A chiller's fan draws room air through a condenser in the front. Air that leaks in over the lift-off service panel does no cooling, so the top of that opening needs a closing piece, fixed to the roof.
- Datum: the roof's flat underside; heights are measured down from it.
- The roof's outer rim ends at 23.5 mm and the panel's top edge lies at 25.5 mm, which leaves a 2 mm gap.
- The panel is 818 mm wide and 21.5 mm deep, with its edges folded inward.
- The posts' lips stand 22 mm behind the panel's outer face, with 786 mm between them. The roof is lowered on with this piece already in place, so it must pass between them.
- The fan's deck begins 48 mm behind the lips' front.
- The panel must still tilt out at the top.
- 400 a year.

Left open, the 2 mm gap over an 818 mm panel would be a 16 cm² leak past the condenser. A plain angle behind the panel closes it: one bend in 1.5 mm galvanised sheet, cut by laser.

The hanging leg is 42 mm high, so it reaches 16.5 mm below the panel's top edge. Its face is level with the posts' lips, and the panel's folded edge stops 0.5 mm in front of it. Air would have to turn down through that slit, while nothing stands in the way when the panel tilts out.

The other leg lies flat under the roof and is spot welded there. At 20 mm it ends 28 mm short of the fan's deck.

The angle is 783 mm long. That leaves 1.5 mm at each end as the roof comes down between the posts.

The part in build123d (millimetres):

```python
"""Near lintel."""

from build123d import *

SHEET = 1.5
LINTEL_H = 42
NEAR_BAY = 411
LIP = 18
LINTEL_FLAT = 20


def outline(*points):
    """A closed outline through (x, y) or (x, y, corner radius)."""
    with BuildSketch() as sketch:
        with BuildLine():
            Polyline(*[p[:2] for p in points], close=True)
        make_face()
        for p in points:
            if len(p) > 2:
                fillet(sketch.vertices().sort_by_distance((*p[:2], 0))[0], p[2])
    return sketch.sketch


def folded(t, *line):
    """The section of a sheet that lies to the left of the line, bent to an inside radius of one thickness."""
    points = [Vector(p) for p in line]
    lefts = [(b - a).normalized().rotate(Axis.Z, 90) for a, b in zip(points, points[1:])]
    face, back = [], []
    for p, before, after in zip(points, [lefts[0], *lefts], [*lefts, lefts[-1]]):
        q, turn = p + (before + after) * (t / (1 + before.dot(after))), before.cross(after).Z
        on_face, on_back = ((), ()) if abs(turn) < 1e-6 else ((2 * t,), (t,)) if turn > 0 else ((t,), (2 * t,))
        face.append((p.X, p.Y, *on_face))
        back.append((q.X, q.Y, *on_back))
    return outline(*face, *back[::-1])


def prism(sketch, plane, start, end, mode=Mode.ADD):
    extrude(plane.offset(start) * sketch, end - start, dir=plane.z_dir, mode=mode)


flat = LINTEL_FLAT
leg = LINTEL_H
length = 2 * (NEAR_BAY - LIP - SHEET)
t = SHEET

with BuildPart() as p:
    prism(folded(t, (flat, 0), (0, 0), (0, -leg)), Plane.YZ, -length / 2, length / 2)

result = p.part
```
